Please design the grip for a shaker tray. Three are fitted, one in the middle of the front edge and one at each side, so 2,400 a year.

The tray is a 5 mm aluminium plate that slides on its underside, so nothing may stand out below. It has two countersunk 4.5 mm holes for each grip, 104 mm apart. At the front a knob stands 14 mm ahead of the line through the holes. Its stem is 16 mm across; its head, 36 mm across, reaches over the grip with its underside 33 mm above the tray.

Gloved fingers must get under it. The front one is pulled level with up to 60 N. The side ones together lift the tray with its ware, 18 kg, so 90 N each.

It shakes with the tray at 400 rpm, gets splashed with culture medium and is wiped with ethanol. The bare tray may also go into an autoclave.

Splashes, ethanol and steam point to stainless 304. A round rod bent twice is smooth in the hand and has no joint.

The rod is 8 mm thick. Its legs stand 104 mm apart, and its top is 32 mm above the tray, which keeps it under the knob's head. Fingers get 24 mm of height and 96 mm of width, parted at the front by the knob's screw. The bends have 12 mm radius at the middle line, so 8 mm inside, one rod diameter.

Both ends are cut square and tapped M4, 11 mm deep. Countersunk screws from below hold them and stay flush in the tray.

Lifting 90 N at mid-span gives at most 90 x 104 / 4 = 2,340 N mm, or 47 MPa in the rod. A level pull of 60 N bends each tapped foot with 30 x 28 = 840 N mm, about 18 MPa. Both are low for 304.

The part in build123d (millimetres):

```python
"""Tray bow."""

from build123d import *

SIDES = (-1, 1)
BOW_D, BOW_SPAN, BOW_H, BOW_R = 8, 104, 28, 12
X, Y, Z = Vector(1, 0, 0), Vector(0, 1, 0), Vector(0, 0, 1)
CUT = Mode.SUBTRACT


def outline(corners):
    """A polygon; a third number rounds that corner."""
    with BuildSketch() as drawn:
        Polygon(*[c[:2] for c in corners], align=None)
        for u, v, radius in (c for c in corners if len(c) == 3):
            fillet(drawn.vertices().sort_by_distance((u, v, 0))[0], radius)
    return drawn.sketch


def blind_holes(places, d, depth):
    """Holes from located faces that end in the drill's point."""
    bore = turned([(0, 0), (d / 2, 0), (d / 2, -depth), (0, -depth - 0.3 * d)])
    add([place * bore for place in places], mode=CUT)


def turned(profile):
    """A half section of (r, z), revolved about z."""
    with BuildPart() as body:
        revolve(Plane.XZ * outline(profile), Axis.Z)
    return body.part


def at(point, way=Z):
    """The place of a piece whose own z points that way."""
    return Plane(point, x_dir=Y if abs(way.X) > 0.9 else X, z_dir=way).location


with BuildPart() as p:
    x = BOW_SPAN / 2
    with BuildLine(Plane.XZ):
        FilletPolyline((-x, 0), (-x, BOW_H), (x, BOW_H), (x, 0), radius=BOW_R)
    with BuildSketch(), Locations((-x, 0)):
        Circle(BOW_D / 2)
    sweep()
    blind_holes([at((side * x, 0, 0), -Z) for side in SIDES], 4, 11)

result = p.part
```
